Two a year are needed of the piece that joins a rover's rear axle to the shaft about which that axle rolls. The axle is a 70 mm tube with a 2 mm wall and a 20 mm port facing forward at its middle. Measured from the tube's axis, the shaft's flange, 64 mm across, bears on a plane 45 mm ahead, with four M5 screws at ±17 mm along the tube and ±20.5 mm in height and a 20 mm spigot that reaches back 13 mm, with a 0.6 mm bevel on its end; cables run through it into the tube. An instrument shelf lies on a plane 42 mm above the axis, with M3 screws 8 mm behind and 6 mm ahead of it, each at ±14 mm along the tube. The wheels twist the tube with up to 56 Nm, and the roll stops load the joint with 50 Nm.

The tube must come out for service, so the part is a slit clamp, milled from aluminium 6061-T6. It is 46 mm wide, enough for the flange's screws, and grips the tube with two M4 screws across a 6 mm slit at the back, their heads sunk from above.

Friction alone needn't hold the twist. A reamed 20 mm hole runs from the front face into the bore, so the shaft's spigot passes through it into the tube's port and keys the tube. The twist presses at the port's top and bottom, where the tube's outside lies only 33.5 mm ahead of its axis. The spigot's full diameter ends at 32.6 mm, so it bears there on 0.9 mm of the wall. 56 Nm at 33 mm radius is 1.7 kN, or about 94 MPa on 20 x 0.9 mm; the tube, 6061-T6 too, yields at about 275 MPa.

Between face and bore there are only 10 mm of metal at the axis's height, but 16.6 mm at the height of the M5 screws, so their threads can be blind. The flat top takes the shelf on four M3 threads. Outline and bore are milled in one setting and the slit is cut last, so the bore stays round until then.

The model, in build123d:

```python
"""Axle saddle. Clamps the middle of the rear axle tube; the roll shaft is screwed to its face at +x.

z runs along the tube's axis from one side of the part, so the tube's middle is at z = 23; y points up."""

from build123d import *

PLAY = 0.04  # added to the bore's radius, so that the tube slides in
PITCH = {2.5: 0.45, 3: 0.5, 4: 0.7, 5: 0.8, 6: 1.0, 8: 1.25}
CLEAR = {2.5: 2.9, 3: 3.4, 4: 4.5, 5: 5.5, 6: 6.6, 8: 9}
TUBE_D = 70
TUBE_PORT = 20  # cable way in the tube's middle
COLLAR_R = 42
SLIT, LUG_W, LUG_R, CLAMP_R = 6, 22, 51, 45  # slit collars
SADDLE_W, SADDLE_FACE = 46, 45
ROLL_SCREWS = (34, 41)


def corners(length, width, x=0, y=0):
    return [(x + i * length / 2, y + j * width / 2) for i in (-1, 1) for j in (-1, 1)]


def up(points, z):
    return [Pos(x, y, z) for x, y in points]


def facing(point, way, x_dir=None):
    return Location(Plane(origin=point, x_dir=x_dir, z_dir=way))


def within(frames, places):
    return [frame * place for frame in frames for place in places]


def raised(places, by):
    return [place * Pos(0, 0, by) for place in places]


def outline(points, plane=Plane.XY):
    return Face(Wire.make_polygon([plane.from_local_coords(p) for p in points]))


def bore(places, profile):
    tool = Solid.revolve(outline(profile, Plane.XZ), 360, Axis.Z)
    add([tool.moved(place) for place in places], mode=Mode.SUBTRACT)


def drill(places, d, depth):
    bore(places, [(0, 0), (d / 2, 0), (d / 2, -depth), (0, -depth)])


def thread(places, d, depth):
    """Tapped right through."""
    bore(places, [(0, 0), (d / 2, 0), (d / 2, -depth), (0, -depth)])


def ream(places, d, depth):
    """A hole that something fits."""
    bore(places, [(0, 0), (d / 2, 0), (d / 2, -depth), (0, -depth)])


def tap(places, d, depth):
    """A blind thread, with the tap drill's run-out and point."""
    core, floor = (d - PITCH[d]) / 2, -depth - 3 * PITCH[d]
    bore(places, [(0, 0), (d / 2, 0), (d / 2, -depth), (core, -depth), (core, floor), (0, floor - 0.6 * core)])


def collar(turn):
    """Sketch of a slit collar round an axle tube: what is added, and what is cut away."""
    with BuildSketch(mode=Mode.PRIVATE) as metal:
        Circle(COLLAR_R)
        with PolarLocations(LUG_R / 2, 1, turn):
            RectangleRounded(LUG_R, LUG_W, 2)
    with BuildSketch(mode=Mode.PRIVATE) as air:
        Circle(TUBE_D / 2 + PLAY)
        with PolarLocations(LUG_R / 2 + 1, 1, turn):
            Rectangle(LUG_R, SLIT)
    return metal.sketch, air.sketch


def clamp_screws(turn, heights, side=1):
    """Where the screws of that collar bear."""
    return [Rot(0, 0, turn) * facing((CLAMP_R, side * LUG_W / 2, z), (0, side, 0)) for z in heights]


def clamp_holes(places, d):
    drill(places, CLEAR[d], LUG_W / 2)
    thread(raised(places, -(LUG_W + SLIT) / 2), d, LUG_W)


SADDLE_SCREWS = clamp_screws(180, [10, SADDLE_W - 10], -1)
ROLL_HOLES = corners(*ROLL_SCREWS)
SHELF_HOLES = corners(14, 28, -1)

metal, air = collar(180)
face = facing((SADDLE_FACE, 0, SADDLE_W / 2), (1, 0, 0), (0, 0, -1))
with BuildPart() as saddle:
    with BuildSketch():
        Polygon((-LUG_R, -14), (-12, -COLLAR_R), (SADDLE_FACE - 16, -COLLAR_R), (SADDLE_FACE, 16 - COLLAR_R), (SADDLE_FACE, COLLAR_R),
                (-12, COLLAR_R), (-LUG_R, 14), align=None)
        add(air, mode=Mode.SUBTRACT)
    extrude(amount=SADDLE_W)
    ream([face], TUBE_PORT, 14)
    tap(within([face], up(ROLL_HOLES, 0)), 5, 11.5)
    thread([facing((x, COLLAR_R, SADDLE_W / 2 + y), (0, 1, 0)) for x, y in SHELF_HOLES], 3, 9)
    drill(raised(SADDLE_SCREWS, 20), 8, 20)
    clamp_holes(SADDLE_SCREWS, 4)

result = saddle.part
```
